Power cores, a data cable and an air hose pass through the middle of a robot joint, and this part keeps them off the motor shaft, which spins round them at up to 2,400 rpm. It turns with the reducer's output, at 120° a second. From the output's face inward, the reducer offers a 42 mm bore 3 mm deep, then a 40 mm bore to a depth of 21 mm. Beyond that the motor shaft leaves a 36 mm bore. An encoder ring with a 34.6 mm bore must be carried from 165 to 168 mm; it runs in the encoder's fixed head, which steadies that end. The largest cable plug to be threaded through measures 21 × 10.4 mm. Yearly need: 400.

The tube carries no load beyond an encoder ring, but has to run true inside a fast shaft. I turn it from 6061-T6, 168 mm long.

The outside is 35 mm, which leaves 0.5 mm all round in the shaft. A 1.5 mm wall then gives a 32 mm bore. The largest plug is 23.4 mm across its diagonal, so it passes with room for the lines already in place.

The root is thicker, 39.94 mm, and is bonded into the 40 mm bore over 17.5 mm. The bond holds this end, and the encoder's head steadies the other. A collar, 41.8 mm wide and 3 thick, drops into the wider bore and sets the depth, ending flush with the output's face.

At the other end the tube steps down to 34.64 mm, a light press fit for the encoder ring. The mouth at the output end is chamfered to spare the cables.

The part in build123d (millimetres):

```python
"""Large cable tube. The reducer's output face, from which its depths are measured, lies at z = 7."""

from dataclasses import dataclass
from functools import cache
from build123d import *

FLARE_STUB = 8
CAP_PLATE = 3
BEARING_WIDTH, SEAT_WALL, BOARD = 7, 11, 1.6
WAVE = 2
SHAFT_FLAT = 0.6
BOARD_BORE = 27


@dataclass(frozen=True)
class Plug:
    name: str
    size: tuple  # what stands out of its socket, with the solder cups or crimps: length, width, height
    pitch: float  # of its two cores
    core: float  # diameter of a core, or of the bus cable

    axis = property(lambda p: BOARD + p.size[2] / 2)


@dataclass(frozen=True)
class Port:
    """A socket that lies on a drive board. Its cable leaves at an angle, on a line that passes the axis at a distance."""
    plug: Plug
    angle: float
    across: float
    mouth: float  # along that line: the socket's mouth, the cable's tie, and where it goes down to the branch
    tie: float
    down: float = 0

    def at(self, along, aside=0, z=0):
        return Rot(0, 0, self.angle) * Pos(along, self.across + aside, z)


XT90 = Plug("XT90", (17, 21, 10.4), 10.9, 4.6)
PH = Plug("PH", (3, 17.8, 5.6), 0, 4)
SKEW = -10  # of the power socket toward the branch, and of the board's flat


@dataclass(frozen=True)
class Size:
    """One size of joint. z runs along its axis from the middle of the seam ring to the cap, and its branch points along x."""
    name: str
    radius: float  # of the barrel
    seam: float  # from the crossing of barrel and branch to either seam ring
    back: float  # from the crossing to the cap's face
    band: float  # width of the seam ring
    cap_circle: float  # radius of the cap's screws
    flare: tuple  # tube fitting: where its collar and its cone end
    wall: float
    spigot: float  # radius of what enters a socket
    radial: tuple  # screws round a socket: count, thread, length
    cap: tuple  # radius and depth of the cap's spigot, lug height, thread, screw length
    gear: int  # frame size of the strain wave unit
    ratio: int
    flange: tuple  # its flange: diameter, thickness, bolt circle, count, thread, screw length
    case: tuple  # its case: diameter, length before and behind the flange's seat
    output: tuple  # its output: diameter, bolt circle, count, thread, screw length
    hub: tuple  # its wave generator: diameter, bolt circle, thread, screw length
    stator: tuple  # diameter, bore, stack, end winding, bare rim
    seat: tuple  # motor seat: diameter, bolt circle, thread, screw length
    shaft: tuple  # rotor shaft: bore, bearing seat, rotor seat
    brake: tuple  # diameter, length, bolt circle, thread, screw length
    rings: tuple  # outer diameters of the two encoder rings
    rib: float  # thickness of the rib that takes the motor's heat to the housing; joints with one have a heat block too
    board: tuple  # radius, its flat toward the branch, the pillars' radius and angle
    plug: tuple  # the motor's: distance from the axis, pitch of its contacts, width, height of the board's header, and where its leads come up
    lead: float  # diameter of a motor lead
    rating: tuple  # N m that the gear bears on average and at peak, degrees a second
    shaft_ports: tuple  # power and bus, toward the hollow shaft
    branch_ports: tuple

    mouth = property(lambda s: s.band / 2)
    lip = property(lambda s: s.band / 2 - 1)  # end of a socket, and the reducer's output face
    floor = property(lambda s: -s.band / 2 - 1)  # of a socket
    neck = property(lambda s: s.spigot - 3)
    web = property(lambda s: s.band / 2 + 1)  # of the output flange
    fitting_end = property(lambda s: s.flare[1] + FLARE_STUB)
    top = property(lambda s: s.seam + s.back - CAP_PLATE)
    cap_floor = property(lambda s: s.top - s.cap[1])
    lug_z = property(lambda s: s.cap_floor - s.cap[2])
    shoulder = property(lambda s: s.lip + s.case[1])  # where the reducer's flange seats
    shoulder_end = property(lambda s: s.shoulder + 2.5 * s.flange[4] + 1)
    rear = property(lambda s: s.shoulder + s.case[2])
    hub_end = property(lambda s: s.rear + 3)
    rotor_z = property(lambda s: s.hub_end + 2 * s.hub[2] + 0.5)
    stator_end = property(lambda s: s.rotor_z + 1 + s.stator[2])
    seat_end = property(lambda s: s.stator_end + s.stator[3] + 1 + SEAT_WALL)
    brake_end = property(lambda s: s.seat_end + s.brake[1])
    ring_end = property(lambda s: s.brake_end + 5)
    board_z = property(lambda s: s.brake_end + 9.5)
    bearing_z = property(lambda s: s.seat_end - WAVE - BEARING_WIDTH)
    ring_seat = property(lambda s: s.shaft[1] / 2 - SHAFT_FLAT - 0.1)  # radius of the shaft under the motor's encoder ring
    seat_flange = property(lambda s: s.rib or s.seat[2])
    seat_fit = property(lambda s: s.case[0] / 2 - 0.2)  # the rib's bore
    block_x = property(lambda s: 13 - s.plug[0])
    gear_bore = property(lambda s: s.shaft[0] / 2 + 2)  # radius of the way through the reducer: an anvil backs the shaft's pilot there while bearing and encoder ring are pressed on
    collar = property(lambda s: s.gear_bore + 1)  # radius of the cable tube's collar, which is sunk in the reducer's output
    tube = property(lambda s: s.shaft[0] / 2 - 0.5)  # outer radius of the cable tube
    tube_bore = property(lambda s: s.tube - 1 - s.gear // 30 * 0.5)
    board_bore = property(lambda s: min(s.tube_bore + 2.5, BOARD_BORE / 2))
    branch = property(lambda s: frame((s.seam, 0, s.seam), z=(1, 0, 0), x=(0, 0, -1)))


LARGE = Size("Large", 92, 108, 98, 16, 68, (28, 95), 6, 83, (16, 5, 16), (87, 6, 12, 4, 16), 40, 120, (170, 14, 158, 12, 6, 25), (140, 30, 40), (118, 88, 12, 8, 20),
             (72, 62, 4, 10), (115, 87, 40, 6.5, 2.5), (123, 131, 4, 16), (36, 40, 50), (90, 22, 80, 4, 30), (68, 50), 10, (70, 65, 55, 45), (53, 5.7, 12, 16, 50), 4, (586, 802, 120),
             (Port(XT90, -90, 0, -39, -19), Port(PH, 90, 0, -33, -21)), (Port(XT90, SKEW, 24, 38, 58, 75), Port(PH, 0, -17, 42, 54, 75)))
BOND = 0.03
PRESS = 0.02


def frame(origin, z, x):
    return Location(Plane(origin, x_dir=x, z_dir=z))


def bevelled(outline):
    """An outline with its chamfers: a third number at a corner is the chamfer there."""
    points = []
    for k, corner in enumerate(outline):
        here = Vector(corner[:2])
        for other in (outline[k - 1], outline[(k + 1) % len(outline)]) if len(corner) > 2 else ():
            spot = here + (Vector(other[:2]) - here).normalized() * corner[2]
            points.append((spot.X, spot.Y))
        if len(corner) == 2:
            points.append(corner)
    return points


def half_section(outline, blends=()):
    """The sketch of an (r, z) outline. blends: corners that are rounded, each with its radius."""
    with BuildSketch(mode=Mode.PRIVATE) as half:
        with BuildLine():
            Polyline(*bevelled(outline), close=True)
        make_face()
        for corner, radius in blends:
            fillet(half.vertices().sort_by_distance(corner)[0], radius)
    return half.sketch


def turned(outline, mode=Mode.ADD, blends=()):
    """Revolves an (r, z) outline in the part that is being built."""
    revolve(Plane.XZ * half_section(outline, blends), Axis.Z, mode=mode)


def gear_sizes(s):
    """The teeth's radius, where the crossed rollers end, and where the teeth begin and end."""
    return s.gear * 2.54 / 2, s.lip + 0.7 * s.case[1], s.rear - 0.55 * s.case[2], s.rear - 0.25 * s.case[2]


def cable_tube_outline(s):
    """Its root is bonded into the reducer's output. It turns with that, shields the harness from the rotor and carries the output's encoder ring."""
    collar, root, root_end, end = s.collar - 0.1, s.gear_bore - BOND, gear_sizes(s)[1] - 0.5, s.tube - 0.2 + PRESS
    return [(s.tube_bore, s.lip, 0.3), (collar, s.lip), (collar, s.lip + 3, 0.3), (root, s.lip + 3), (root, root_end, 0.5), (s.tube, root_end),
            (s.tube, s.brake_end + 0.5), (end, s.brake_end + 1.5), (end, s.ring_end, 0.2), (s.tube_bore, s.ring_end)]


@cache
def make_cable_tube(s):
    with BuildPart() as tube:
        turned(cable_tube_outline(s))
    return tube.part


result = make_cable_tube(LARGE)
```
